We need the lid for the control board's hatch on top of a sewer crawler; 150 a year.

Measure from the middle of the hatch, with minus toward the front. The opening is 38 x 124 mm with 4.5 mm corners. A 1.5 mm sealing cord lies in the body round it, 2.2 mm outside its edge. The flat seat is 65 mm wide and runs from -122 to +71. It has eight M3 threads: at x = ±19, y = -112, and at x = ±26, y = -62, +3 and +62.

Gas presses from below with up to 1.5 bar. A drying pack of 24 x 40 x 6 mm is stuck under the lid and may hang no more than 4 mm below the seat.

Roots and rubbish drag over the lid from front to rear, in sewage. A rear-view camera looks across it, so stay within 10 mm above the seat.

The gas acts inside the cord, on 42 x 128 mm: 0.15 MPa makes 810 N. The first two screws lie 48 mm ahead of the cord and take next to none of it, so the other six carry about 135 N each on average, and each of the middle two 250 N at most. Strength is no problem, so the shape follows the seal, the pack and the rubbish.

I mill it from 6061-T6 and anodise it blue against the sewage. It is 63 x 191 mm and 9 mm high, under the camera's limit. The underside stays flat where the cord presses. Inside the opening's outline it is hollowed by 3 mm, so the 6 mm pack hangs only 3 below the seat. That leaves a roof of 6 mm.

Both long sides slope down to 3 mm at the edge. The front rises from 2.5 mm to full height over 44 mm, so roots slide up it. The screw heads sit in 6 mm counterbores with 2 mm of metal under them. On the low front ramp the first two heads still stand 1.2 mm proud, and 1.6 mm at their front edge, where roots meet them. The other six stand 0.6 mm proud at their outer edge, on the sloping sides. Roots can catch there, so the screws must change to M3 button heads, ISO 7380-1. These are 1.65 mm high and end 3.65 mm above the seat, where the ramp is 3.8 mm high at the first two and the sides 4.4 mm at the outer edge of the others.

The part in build123d (millimetres):

```python
"""Top cover. The middle of the hatch is at X = 0, Y = 222, and the seat at Z = 188; +Y runs to the rear and +Z up."""

from collections import namedtuple
from math import acos, atan2, cos, hypot, pi, radians, sin, tan
from build123d import *

SEAT_FRONT = 100
SEAT_REAR = 293
SEAT = 188
HATCH_W = 19
HATCH_FRONT = 160
HATCH_REAR = 284
COVER_W, COVER_FLAT, COVER_EDGE, COVER_TOP, COVER_CREST = 31.5, 20, 191, 197, 145
COVER_SCREWS = [(s * x, y) for s in (1, -1) for x, y in ((19, 110), (26, 160), (26, 225), (26, 284))]
PITCH = {1.6: 0.35, 2: 0.4, 2.5: 0.45, 3: 0.5, 4: 0.7, 5: 0.8, 6: 1, 8: 1.25, 12: 1.5, 20: 1.5}
PX = (1, 0, 0)
PY = (0, 1, 0)
PZ = (0, 0, 1)
MZ = (0, 0, -1)
CUT, KEEP = Mode.SUBTRACT, Mode.INTERSECT


def at_x(x):
    """Sketch plane with Y to the right and Z up; it extrudes toward +X."""
    return Plane.YZ.offset(x)


def at_y(y):
    """Sketch plane with X to the right and Z up; it extrudes toward -Y."""
    return Plane.XZ.offset(-y)


def at_z(z):
    return Plane.XY.offset(z)


def outline(plane, corners):
    """A polygon; a third number at a corner is its radius."""
    with BuildSketch(plane) as sketch:
        with BuildLine():
            Polyline(*[c[:2] for c in corners], close=True)
        make_face()
        for c in corners:
            if len(c) > 2:
                fillet(sketch.vertices().sort_by_distance((c[0], c[1], 0))[0], c[2])
    return sketch.sketch


def wrapped(plane, circles, grow=0):
    """The taut outline round circles (x, y, r) that are listed anticlockwise."""
    normals = [atan2(b[1] - a[1], b[0] - a[0]) - acos((a[2] - b[2]) / hypot(b[0] - a[0], b[1] - a[1])) for a, b in zip(circles, circles[1:] + circles[:1])]
    on = lambda c, t: (c[0] + (c[2] + grow) * cos(t), c[1] + (c[2] + grow) * sin(t))
    with BuildSketch(plane) as sketch:
        with BuildLine():
            for k, c in enumerate(circles):
                a, b = normals[k - 1], normals[k]
                ThreePointArc(on(c, a), on(c, a + (b - a) % (2 * pi) / 2), on(c, b))
                Line(on(c, b), on(circles[(k + 1) % len(circles)], b))
        make_face()
    return sketch.sketch


def corners_of(x0, x1, y0, y1, r):
    return [(x0 + r, y0 + r, r), (x1 - r, y0 + r, r), (x1 - r, y1 - r, r), (x0 + r, y1 - r, r)]


def block(sketch, depth, mode=Mode.ADD, way=None):
    """Extrudes a sketch along the normal of its plane."""
    extrude(sketch, depth, dir=way, mode=mode)


Hole = namedtuple("Hole", "kind d depth way at through")


def holes(kind, d, depth, way, places, through=False):
    """kind: drill (ends in the point), dimple (likewise, of a jobber drill), flat (flat bottom), ream, bore (seats, with a lead-in) or tap (d is the thread)."""
    return [Hole(kind, d, depth, way, at, through) for at in places]


def sunk(head, sink, d, depth, way, places):
    return holes("flat", head, sink, way, places) + holes("drill", d, depth, way, places, True)


def drilled(h):
    """Diameter and full depth of the drill that goes before a tap or reamer."""
    if h.kind == "tap":
        return round(h.d - PITCH[h.d], 2), h.depth + (0 if h.through else 1.5 * PITCH[h.d] + 0.1)
    if h.kind == "ream":
        return round(h.d - 0.2, 1), h.depth + (0 if h.through else 0.6)
    return h.d, h.depth


def drill(table):
    for kind in dict.fromkeys((h.kind, h.d) for h in table):
        tools = []
        for h in (h for h in table if (h.kind, h.d) == kind):
            core, deep = drilled(h)
            lead = {"bore": 0.5, "ream": 0.3}.get(h.kind, 0)
            side = ([(h.d / 2 + lead, 0)] if lead else []) + [(h.d / 2, lead), (h.d / 2, h.depth)]
            if deep > h.depth:
                side += [(core / 2, h.depth), (core / 2, deep)]
            point = 0 if h.through or h.kind in ("flat", "bore") else core / 2 * tan(radians(31 if h.kind == "dimple" else 20))
            face = Face(Wire.make_polygon([(r, 0, z) for r, z in [(0, 0), *side, (0, deep + point)]]))
            tools.append(Solid.revolve(face, 360, Axis.Z).moved(Plane(h.at, z_dir=h.way).location))
        add(tools, mode=CUT)


HATCH = corners_of(-HATCH_W, HATCH_W, HATCH_FRONT, HATCH_REAR, 4.5)
COVER_SINK, COVER_ROOM = SEAT + 2, SEAT + 3
COVER_HOLES = sunk(6, COVER_TOP - COVER_SINK, 3.4, COVER_TOP - SEAT, MZ, [(x, y, COVER_TOP) for x, y in COVER_SCREWS])

front, rear = SEAT_FRONT + 1, SEAT_REAR - 1
with BuildPart() as cover:
    half = [(COVER_W, SEAT), (COVER_W, COVER_EDGE), (COVER_FLAT, COVER_TOP)]
    block(outline(at_y(front), half + [(-x, z) for x, z in half[::-1]]), rear - front, way=PY)
    side = [(front, SEAT), (rear, SEAT), (rear, COVER_EDGE + 2), (rear - 7, COVER_TOP), (COVER_CREST, COVER_TOP), (front, COVER_EDGE - 0.5)]
    block(outline(at_x(-COVER_W), side), 2 * COVER_W, KEEP, PX)
    block(wrapped(at_z(SEAT), HATCH), COVER_ROOM - SEAT, CUT, PZ)
    drill(COVER_HOLES)

result = cover.part
```
